A lidar stands on a hollow plinth that rises through a robot's sloping bonnet. This job is the plinth's front piece, with most of both sides. The origin is the lidar's axis, x forward, heights above ground.

On top, at 441 mm, lies the lidar's seat: 142 mm long, 172 wide, corners of 12 mm radius. The plinth should be flush with it. A cap plate is fitted inside, under the seat, and will be made to suit. The rear piece meets yours at x -45 on both sides, and the joint must not show.

The bonnet is aluminium sheet. Its upper face falls from 384 mm at x -45 to 355 mm at x 71, and its opening follows the plinth with 0.1 mm of gap.

Someone leaning on the deck above loads the whole plinth with 500 N. It stands in the rain. Yearly need: 40.

A closed box can't come off a press brake in one piece, so the front is a U with two right-angle bends. I cut it from 2.5 mm 5052-H32, which welds to the aluminium bonnet. The inside bend radius is 9.5 mm, so the outside matches the seat's 12 mm corners.

The U is 172 mm wide outside, and its sides run 116 mm back to the joint at x -45. There it is butt-welded to the rear piece and ground flush, then powder-coated with the whole weldment.

The foot is cut level at 345 mm instead of following the slope. That keeps the blank a plain rectangle, and the plinth passes through the bonnet everywhere, by 10 mm below its upper face at the front and more behind. The weld runs round the opening, so the foot needs no flange.

The load hardly counts: 500 N on more than 300 mm of wall, 2.5 mm thick, is under 1 MPa.

The part in FreeCAD (millimetres):

```python
"""Plinth front. x and y from the lidar's axis; z = 0 is the foot, 345 mm above ground."""

import math
import FreeCAD as App
import Part
from FreeCAD import Vector

SHEET = 2.5  # thickness of the aluminium
PLINTH = (142, 172)
PLINTH_R = 12
PLINTH_Z = (345, 441)
PLINTH_SEAM = -45  # welded and ground


def bent_line(seam, x, y, radius):
    """Edges of a U in plan, from (seam, -y) round the two bends at x to (seam, y)."""
    cx, cy = x - radius, y - radius
    d = radius * math.sqrt(0.5)
    return [
        Part.LineSegment(Vector(seam, -y, 0), Vector(cx, -y, 0)).toShape(),
        Part.Arc(Vector(cx, -y, 0), Vector(cx + d, -cy - d, 0), Vector(x, -cy, 0)).toShape(),
        Part.LineSegment(Vector(x, -cy, 0), Vector(x, cy, 0)).toShape(),
        Part.Arc(Vector(x, cy, 0), Vector(cx + d, cy + d, 0), Vector(cx, y, 0)).toShape(),
        Part.LineSegment(Vector(cx, y, 0), Vector(seam, y, 0)).toShape(),
    ]


end = 1
seam = PLINTH_SEAM

x, y = end * PLINTH[0] / 2, PLINTH[1] / 2
outer = bent_line(seam, x, y, PLINTH_R)
inner = bent_line(seam, x - SHEET, y - SHEET, PLINTH_R - SHEET)
seams = [
    Part.LineSegment(Vector(seam, side * y, 0), Vector(seam, side * (y - SHEET), 0)).toShape()
    for side in (-1, 1)
]
profile = Part.Face(Part.Wire(Part.sortEdges(outer + inner + seams)[0]))
wall = profile.extrude(Vector(0, 0, PLINTH_Z[1] - PLINTH_Z[0]))

result = wall
Part.show(result)
```
